- Each chair leg stands on a toothed blade that must be set to the chair's size. This piece carries one blade along a bar and locks there without play.
- Bar: square steel tube, 25 mm outside, 2 mm wall, corners rounded to 3 mm.
- Blade: steel, 4.76 mm thick, on a foot 24 mm long that stands on top of this piece, at 45° or 90° to the bar.
- Load: a quarter of 25 kg downward, and 200 N sideways, 60 mm above the blade's foot.
- It is moved by hand with one spanner whenever the chair model changes.
- Heavy overspray builds up on bar and slider.
- 16 in each machine, 640 a year.

At 640 a year the cheapest form is a length of standard tube. I saw 60 mm pieces from 32 × 32 × 3 mm S235. The inside is 26 mm, half a millimetre clear of the bar on each side, so the slider still moves over a film of paint. Welded tube has a bead along its seam inside, which can fill that gap, so the tube must be ordered with the inside bead removed. S235 also takes the blade's weld.

One 6.6 mm hole in the underside passes an M6 bolt, whose nut is welded on outside. The bolt pushes the slider's top wall down onto the bar and so removes the play under the blade.

The sideways load makes 200 × 63 mm = 12.6 N m at the bar's top. One bolt in the middle has to hold the slider down against that. Along the bar it would tip over its end, 30 mm away, so the bolt needs 12.6 / 0.030 = 420 N. Across the bar it would tip over the edge of the bar's flat top, which is 25 - 2 × 3 = 19 mm wide, so the bolt needs 12.6 / 0.0095 = 1,330 N. To stop 200 N from sliding it, the bolt needs about 200 / (2 × 0.15) = 670 N. So 1,330 N decides: about 0.2 × 1,330 × 0.006 = 1.6 N m on the bolt, which a short spanner gives easily. The 3 mm top wall has to bend with the blade's foot; that needs a test.

The model, in FreeCAD:

```python
"""Slider."""

import FreeCAD as App
import Part
from FreeCAD import Vector

CLEAR = {3: 3.4, 4: 4.5, 5: 5.5, 6: 6.6, 8: 9.0, 10: 11.0, 12: 13.5, 16: 17.5}
UP = Vector(0, 0, 1)


def drilled(d, spots, depth, way):
    return [dict(at=Vector(*p), along=way, d=d, depth=depth) for p in spots]


SLIDER = dict(w=32, h=32, wall=3, r=4)
SLIDER_LENGTH = 60
SLIDER_HOLES = drilled(CLEAR[6], [(0, 0, -SLIDER["h"] / 2)], SLIDER["wall"], UP)


def oblong(w, h, r, x0, x1):
    bar = Part.makeBox(x1 - x0, w, h, Vector(x0, -w / 2, -h / 2))
    corners = [e for e in bar.Edges if e.BoundBox.YLength < 0.01 and e.BoundBox.ZLength < 0.01]
    return bar.makeFillet(r, corners)


def drill(shape, holes):
    for h in holes:
        shape = shape.cut(Part.makeCylinder(h["d"] / 2, h["depth"], h["at"], h["along"]))
    return shape


x0 = -SLIDER_LENGTH / 2
x1 = SLIDER_LENGTH / 2
holes = SLIDER_HOLES

w, h, wall, r = SLIDER.values()
part = oblong(w, h, r, x0, x1)
part = part.cut(oblong(w - 2 * wall, h - 2 * wall, r - wall, x0 - h, x1 + h))
part = drill(part, holes)

result = part
Part.show(result)
```
